A pallet truck's fork carriage runs on four rollers in two upright steel channels. Design the fixed journal that holds one roller to the carriage.

Take the outer face of the carriage plate as datum. The plate is 12 mm thick with a reamed 17 mm hole. The channel's mouth is 48 mm wide, its flange edges stand 2 mm from the datum, and its web is 34 mm away. The roller is 20 mm wide, with a plain bush of 20 mm bore, and must lie wholly inside the channel. It loads the journal with up to 4 kN, square to the axis, and turns slowly.

Behind the plate 66 mm is free to the nearest metal; behind one of the four journals a slack cable hangs 38 mm away, and can be pushed aside. Once the carriage is in its rails, only that side can be reached. Indoor use. We need 1200 a year.

The stud has to carry 4 kN as a cantilever and be tightened from one side. I turn it from 42CrMo4 bar.

A 34 mm collar, 3 mm thick, seats on the plate. It passes the 48 mm mouth and puts the roller past the flange edges. The journal is 19.96 mm in diameter and, with a 1 mm washer and a circlip in its groove, gives the roller 0.65 mm of float. The end stands 28.4 mm from the plate, 5.6 short of the web.

The load acts at most 13.65 mm from the plate. Even if the collar gave no help, the 17 mm shank would see 4000 x 13.65 / 479 = 114 MPa.

Behind the plate is an M16 thread with an 8 mm hex socket in its end, so key and spanner work from the same side. The thread ends 22 mm behind the plate and the key's short arm is 36 mm long, so it needs 58 of the 66 mm to enter, with the cable held aside.

The part in CadQuery (millimetres):

```python
"""Guide stud. Its collar, at z = 0, seats on the roller plate; a hex key holds it against the nut."""

import math
import cadquery as cq

CIRCLIP = (19, 1.2)  # DIN 471: groove, thickness
PLAY = 0.04  # f7, off a pin that runs in a bush
LEAD = 0.5  # lead-in chamfer
CLIP_GAP = 0.15
PIN_END = 4  # a pin stands this far out of what it grips
HEX_KEY, HEX_DEPTH, HEX_HOLE = 8, 8, (8.2, 10)  # ISO 2936 key; its socket is broached in a drilled hole
ROLLER_PLATE_T = 12
GUIDE_W = 20
GUIDE_FLOAT = 0.4
STUD_D, STUD_COLLAR, STUD_WASHER, STUD_SEAT, STUD_THREAD = 34, 3, 1, 17, 22
STUD_JOURNAL = STUD_COLLAR + GUIDE_W + GUIDE_FLOAT


def clip_groove(d, z, gap=CLIP_GAP):
    """Points of a shaft's half section at a circlip groove beyond the face at z, rising in z."""
    floor, t = CIRCLIP
    a, b = z + gap, z + gap + t + 0.1
    return [(d / 2, a), (floor / 2, a), (floor / 2, b), (d / 2, b)]


def hex_socket(z):
    """In the lower end of a stud along z."""
    r, depth = HEX_HOLE[0] / 2, HEX_HOLE[1]
    tip = depth + r / math.tan(math.radians(59))
    hole = (
        cq.Workplane("XZ")
        .polyline([(0, z), (r, z), (r, z + depth), (0, z + tip)])
        .close()
        .revolve(360, (0, 0), (0, 1))
    )
    key = cq.Workplane("XY", origin=(0, 0, z)).polygon(6, 2 * HEX_KEY / math.sqrt(3)).extrude(HEX_DEPTH)
    return hole.union(key)


r, shank, clip = (20 - PLAY) / 2, (STUD_SEAT - PLAY) / 2, STUD_JOURNAL + STUD_WASHER
end, relief = -ROLLER_PLATE_T - STUD_THREAD, 2 - ROLLER_PLATE_T
top = clip + PIN_END

stud = (
    cq.Workplane("XZ")
    .polyline([
        (0, end), (8 - 1.5, end), (8, end + 1.5), (8, relief - 5), (6.5, relief - 5), (6.5, relief),
        (shank, relief), (shank, 0), (STUD_D / 2, 0), (STUD_D / 2, STUD_COLLAR), (r, STUD_COLLAR),
        *clip_groove(2 * r, clip), (r, top - LEAD), (r - LEAD, top), (0, top),
    ])
    .close()
    .revolve(360, (0, 0), (0, 1))
    .cut(hex_socket(end))
)

result = stud
```
